In a meter socket two contacts stay live after the meter is pulled. Each needs a cover that warns the linesman and still lets the meter's blade in. Sizes in mm, from the contact's front and centre.

- Contact: 20 high, 16 wide at the front, 16.5 wide 13 further back. Its front is two upright rolls of 1.5 sheet, outer radius 3, centred 5 either side, hollow and open at top and bottom.
- Blade: 19 x 2.4, upright; it may arrive 2 high or low.
- At most 4.5 may stand in front of the contact.
- Pushed on by hand from the front, without tools; it must not come off with the meter.
- Contact temperature up to 100 °C; must not feed a flame.
- 40,000 a year.

A clip-on warning cover needs colour, some give and flame resistance at 100 °C. I mould it in red V0 polycarbonate.

It is a cap 20 x 24.4 mm and 14.5 mm long, with 1.2 mm walls and a 1.5 mm face, well inside the 4.5 mm allowed. A slot 5.4 mm wide passes the blade.

The contact's rolls are open at the ends, so they make a ready catch. Each end wall has a tab freed by two slits, with two small barbs that snap 0.7 mm under the 1.5 mm sheet of the rolls. The tab bends over about 8.2 mm, so its strain is 1.5 x 1.2 x 0.7 / 8.2² = 1.9%, which polycarbonate stands.

A blade 2 mm off reaches 11.5 mm from the centre. The tabs' bevelled tops start at 11.6 mm and lead it back in, but only while the cap sits centred. Its slanted corners leave it 0.5 mm of play up and down on the contact. When it hangs low, the upper bevel starts at 11.1 mm, and a blade 2 mm high lands 0.4 mm onto the tab's flat top. Before the cap is made, the bevels must run out to the tabs' outer faces, 12.1 mm from the centre: 1.3 x 2.6 mm instead of 0.8 x 1.6 mm.

The same play takes the lower barbs back to 0.7 - 0.5 = 0.2 mm under the rolls, too little to trust when the meter is pulled. All four barbs must also stand 2 mm out from the tabs instead of 1.7 mm, which leaves 0.5 mm. Their ramps centre the cap as it goes on, so each tab then bends 1 mm and its strain is 1.5 x 1.2 x 1 / 8.2² = 2.7%, which polycarbonate stands in a cap pushed on once.

The face is open above the barbs, so the mould forms them without a slide.

CAD program (FreeCAD, mm):

```python
"""Guard. Z = 0 is its open back end, 13 behind the contact's front; Z points out to the front, Y up."""

import math

import FreeCAD as App
import Part
from FreeCAD import Vector

CROWN_AT = 5
GUARD_W, GUARD_B, GUARD_L, GUARD_WALL, GUARD_FACE = 20, 24.4, 14.5, 1.2, 1.5
GUARD_FLAT, GUARD_PEAK = 15, 1.2
GUARD_SLOT, GUARD_NOTCH, GUARD_WINDOW = 5.4, 3, 2.5  # the notch is as wide as a tab with its slits
TAB_W, TAB_ROOT, TAB_SLIT, TAB_BEVEL = 11.8, 3, 1, (0.8, 1.6)  # spring tabs in the guard's ends; their bevels lead the blade in
BARB_W, BARB_H, BARB_L, BARB_UNDER = 1.4, 1.7, 3.5, 1.8
PLAY = 0.2
DRAFT = 0.5

LEAN = math.tan(math.radians(DRAFT))


def both_sides(half):
    return [(-x, y) for x, y in half[::-1]] + half


def prism(points, direction):
    return Part.Face(Part.makePolygon(points + points[:1])).extrude(direction)


def box_down(width, depth, height, y=0):
    """A box centred on (0, y), hanging from the guard's top."""
    return Part.makeBox(width, depth, height, Vector(-width / 2, y - depth / 2, GUARD_L - height))


def guard_outline(inset, z):
    """The corners of the drafted outline at height z."""
    inset += z * LEAN
    slant = math.atan2(GUARD_PEAK, (GUARD_W - GUARD_FLAT) / 2)
    x, y = GUARD_W / 2 - inset, GUARD_B / 2 - inset
    flat = GUARD_FLAT / 2 - inset * math.tan(slant / 2)
    side = GUARD_B / 2 - GUARD_PEAK - inset * math.tan(math.pi / 4 - slant / 2)
    half = [(flat, y), (x, side), (x, -side), (flat, -y)]
    return [Vector(px, py, z) for px, py in both_sides(half)]


def rounded_wire(points, radius, sharp):
    """A closed wire with rounded corners, except those whose numbers are in sharp."""
    corners = []
    for i, p in enumerate(points):
        if i in sharp:
            corners.append((p, None, p))
            continue
        u = (points[i - 1] - p).normalize()
        v = (points[(i + 1) % len(points)] - p).normalize()
        half_angle = u.getAngle(v) / 2
        reach = radius / math.tan(half_angle)
        middle = (u + v).normalize() * (radius / math.sin(half_angle) - radius)
        corners.append((p + u * reach, p + middle, p + v * reach))
    edges = []
    for i, (start, middle, end) in enumerate(corners):
        if middle is not None:
            edges.append(Part.Arc(start, middle, end).toShape())
        edges.append(Part.LineSegment(end, corners[(i + 1) % len(corners)][0]).toShape())
    return Part.Wire(edges)


def guard_body():
    wires = []
    for z in (0, GUARD_L):
        points = guard_outline(0, z)
        wires.append(Part.makePolygon(points + points[:1]))
    body = Part.makeLoft(wires, True, True)
    # 1 mm chamfers along the top's long sides
    x, angle = GUARD_W / 2 - GUARD_L * LEAN, math.radians(DRAFT)
    top = Vector(x - 1, -GUARD_B / 2, GUARD_L)
    low = Vector(x + math.sin(angle), -GUARD_B / 2, GUARD_L - math.cos(angle))
    a, b = top * 2 - low, low * 2 - top
    wedge = prism([a, b, Vector(b.x, b.y, a.z)], Vector(0, GUARD_B, 0))
    return body.cut(wedge).cut(wedge.mirror(Vector(0, 0, 0), Vector(1, 0, 0)))


def guard_hollow():
    wires = [rounded_wire(guard_outline(GUARD_WALL, z), 0.4, (2, 6)) for z in (0, GUARD_L - GUARD_FACE)]
    return Part.makeLoft(wires, True, True)


def tab_slit(x, y):
    """A slit that widens upwards from a round root."""
    wires = []
    for z in (TAB_ROOT, GUARD_L):
        grow = (z - TAB_ROOT) * LEAN
        dx, dy = TAB_SLIT / 2 + grow, GUARD_WALL + grow
        points = [Vector(x + i * dx, y + j * dy, z) for i, j in ((-1, -1), (1, -1), (1, 1), (-1, 1))]
        wires.append(Part.makePolygon(points + points[:1]))
    r, y0 = TAB_SLIT / 2, y - GUARD_WALL
    left, right = Vector(x - r, y0, TAB_ROOT), Vector(x + r, y0, TAB_ROOT)
    arc = Part.Arc(left, Vector(x, y0, TAB_ROOT - r), right).toShape()
    root = Part.Face(Part.Wire([arc, Part.LineSegment(right, left).toShape()]))
    return [Part.makeLoft(wires, True, True), root.extrude(Vector(0, 2 * GUARD_WALL, 0))]


def guard_window():
    """The blade's slot; its wide ends free the tabs, and their barbs from the mould."""
    inside, wide = GUARD_B - 2 * GUARD_WALL, TAB_W + 2 * TAB_SLIT
    window = [box_down(GUARD_SLOT, inside, GUARD_FACE)]
    for s in (-1, 1):
        window.append(box_down(wide, GUARD_WINDOW, GUARD_FACE + BARB_UNDER, s * (inside - GUARD_WINDOW) / 2))
        window.append(box_down(wide, 2 * GUARD_WALL, GUARD_NOTCH, s * inside / 2))
        for t in (-1, 1):
            window += tab_slit(t * (TAB_W + TAB_SLIT) / 2, s * inside / 2)
    bevel = both_sides([(inside / 2 - PLAY + TAB_BEVEL[0], 0), (inside / 2 - PLAY, -TAB_BEVEL[1])])
    points = [Vector(-GUARD_SLOT / 2, y, GUARD_L - GUARD_NOTCH + z) for y, z in bevel]
    window.append(prism(points, Vector(GUARD_SLOT, 0, 0)))
    return window


wall, catch = GUARD_B / 2 - GUARD_WALL, GUARD_L - GUARD_FACE - BARB_UNDER
guard = guard_body().cut(guard_hollow())
for tool in guard_window():
    guard = guard.cut(tool)

barbs = []  # barbs that catch under the contact's rolls
profile = [(wall, catch), (wall - BARB_H, catch), (wall - BARB_H, catch - 0.5), (wall, catch - BARB_L)]
for x in (-CROWN_AT, CROWN_AT):
    for s in (-1, 1):
        points = [Vector(x - BARB_W / 2, s * y, z) for y, z in profile]
        barbs.append(prism(points, Vector(BARB_W, 0, 0)))

result = guard.multiFuse(barbs).removeSplitter()
Part.show(result)
```
